We need the large gear of an offset bevel pair, the last stage of a right-angle gearbox. Zero is where the plane through the pinion's axis cuts the output axis at right angles.
- Pinion: 6 teeth, axis 37 mm off the output axis, teeth from 43 to 73 mm along it, mean radius 14.1 mm at 58 mm, spiral angle 54°, right-hand. Ratio 7.67.
- Shaft: 66.04 mm seat; 20 mm wide key standing 4.5 mm proud.
- A shaft shoulder at −10 and a spacer at −44 locate it endways.
- 850 Nm at 40 rpm, in splashed oil, for long running.
- It is fitted through the case's end opening, past the pinion's bearing support.
- No machine for generating, grinding or lapping bevel teeth is available.
- 3,000 a year.

A ratio of 7.67 on 6 teeth means 46 teeth. At a mean radius of 68 mm they carry 850/0.068 = 12.5 kN, which calls for hard flanks on a tough core: 20MnCr5, forged, turned and carburised.

With no generator, I keep the tooth gaps simple enough to mill. Each is a straight-sided arc of 44.45 mm radius, with flanks at 14° and 28° and 1.25 mm root fillets. The pinion's flanks can then be worked out from these. Teeth are 24 mm long and the gear measures 160 mm across.

The hub is 98 mm outside. That leaves 9.9 mm over the corners of the broached keyway, and 7.4 mm at the hub's narrower end. The corners are rounded by 0.6 mm, since they are hardened and under tension from the press fit. The back of the rim is bevelled to pass the pinion support on the way in.

CAD program (CadQuery, mm):

```python
"""Ring gear."""

from math import asin, atan, cos, radians, sin, tan
import cadquery as cq

Z_BEVEL, Z_RING, OFFSET = 6, 46, 37
RING_R, RING_DROP, RING_FACE = 68, 14, 24  # the mean point's radius and distance from the pinion's axis; tooth length
RING_CONE = radians(79)
RING_ADDENDUM, BEVEL_ADDENDUM, ROOT_CLEARANCE, ROOT_R = 1.2, 3.8, 0.7, 1.25
CUTTER_R, GAP_W, FLANKS = 44.45, 5.4, {-1: 14, 1: 28}  # 3.5 inch tooth arc; pressure angles, convex and concave
MEAN_ANGLE = asin(OFFSET / (RING_R + RING_DROP / tan(RING_CONE)))
BEVEL_CONE = asin(cos(RING_CONE) * cos(MEAN_ANGLE))
BEVEL_R = RING_DROP * cos(BEVEL_CONE) / sin(RING_CONE)
SKEW = asin(sin(MEAN_ANGLE) / cos(BEVEL_CONE))
SPIRAL = atan((cos(SKEW) - RING_R * Z_BEVEL / Z_RING / BEVEL_R) / sin(SKEW))
SEAT_D = 66
RING_HUB_D = 98
RING_HUB = (-44, -10)
RING_KEYWAY_R = 0.6
RING_KEY = (20, 12, 56, 7.5, 4.9)


def turned(profile):
    """A solid of revolution about z from (radius, z) corners; a third number rounds that corner."""
    points = [p[:2] for p in profile]
    half = cq.Sketch().polygon(points + points[:1])
    for r, z, radius in (p for p in profile if len(p) == 3):
        half = half.reset().vertices(cq.selectors.NearestToPointSelector((r, z, 0))).fillet(radius)
    return cq.Workplane("XZ").placeSketch(half.reset()).revolve(360, (0, 0), (0, 1))


def keyway(width, depth, d, start, end, corner):
    return (
        cq.Workplane("XY", origin=(0, 0, start))
        .box(d / 2 + depth, width, end - start, centered=(False, True, False))
        .edges("|Z and >X")
        .fillet(corner)
    )


def bore_profile(d, start, end, edge=0.5):
    """A chamfered bore, from its far end back."""
    return [(d / 2 + edge, end), (d / 2, end - edge), (d / 2, start + edge), (d / 2 + edge, start)]


def ring_point(along, above):
    """(radius, z) of a point along and above the ring gear's pitch cone, from the mean point."""
    return RING_R + along * sin(RING_CONE) + above * cos(RING_CONE), -RING_DROP - along * cos(RING_CONE) + above * sin(RING_CONE)


def ring_profile():
    """The hub is short and the rim bevelled at the back, to pass the pinion's support on the way in."""
    hub, heel, toe = RING_HUB_D / 2, ring_point(RING_FACE / 2, RING_ADDENDUM), ring_point(-RING_FACE / 2, RING_ADDENDUM)
    return [(hub - 1, RING_HUB[0]), (hub, RING_HUB[0] + 1), (hub, -32), (hub + 2, -30), (heel[0] - 10, -30), (heel[0], -27), heel, toe,
            (toe[0] - 2, -17.5, 3), (hub - 1, -17.5, 3), (hub - 2.5, RING_HUB[1])]


def cutter_plane():
    """The plane of a tooth gap's arc: it touches the ring's pitch cone at the mean point, its origin is the arc's centre."""
    out = cq.Vector(-sin(MEAN_ANGLE), cos(MEAN_ANGLE), 0)
    round_ = cq.Vector(cos(MEAN_ANGLE), sin(MEAN_ANGLE), 0)
    along = out * sin(RING_CONE) - cq.Vector(0, 0, cos(RING_CONE))
    spoke = round_ * cos(SPIRAL) + along * sin(SPIRAL)
    return cq.Plane(out * RING_R - cq.Vector(0, 0, RING_DROP) - spoke * CUTTER_R, xDir=spoke, normal=round_.cross(along))


def flank_radius(side, height):
    return CUTTER_R + side * (GAP_W / 2 + height * tan(radians(FLANKS[side])))


floor, top = -BEVEL_ADDENDUM - ROOT_CLEARANCE, RING_ADDENDUM + 0.5
section = (
    cq.Sketch()
    .polygon([(flank_radius(side, h), h) for side, h in ((-1, floor), (1, floor), (1, top), (-1, top), (-1, floor))])
    .vertices("<Y")
    .fillet(ROOT_R)
    .reset()
)
gap = (
    cq.Workplane("XZ")
    .placeSketch(section)
    .revolve(44, (0, 0), (0, 1))
    .rotate((0, 0, 0), (0, 0, 1), -22)
)

blank = turned(ring_profile() + bore_profile(SEAT_D, *RING_HUB))
cutter = cq.Location(cutter_plane())
gaps = [
    gap.val().moved(cq.Location(cq.Vector(0, 0, 0), cq.Vector(0, 0, 1), 360 * k / Z_RING) * cutter)
    for k in range(Z_RING)
]
ring = cq.Workplane(obj=blank.val().cut(*gaps))
ring = ring.cut(keyway(RING_KEY[0], RING_KEY[4], SEAT_D, *RING_HUB, RING_KEYWAY_R))

result = ring
```
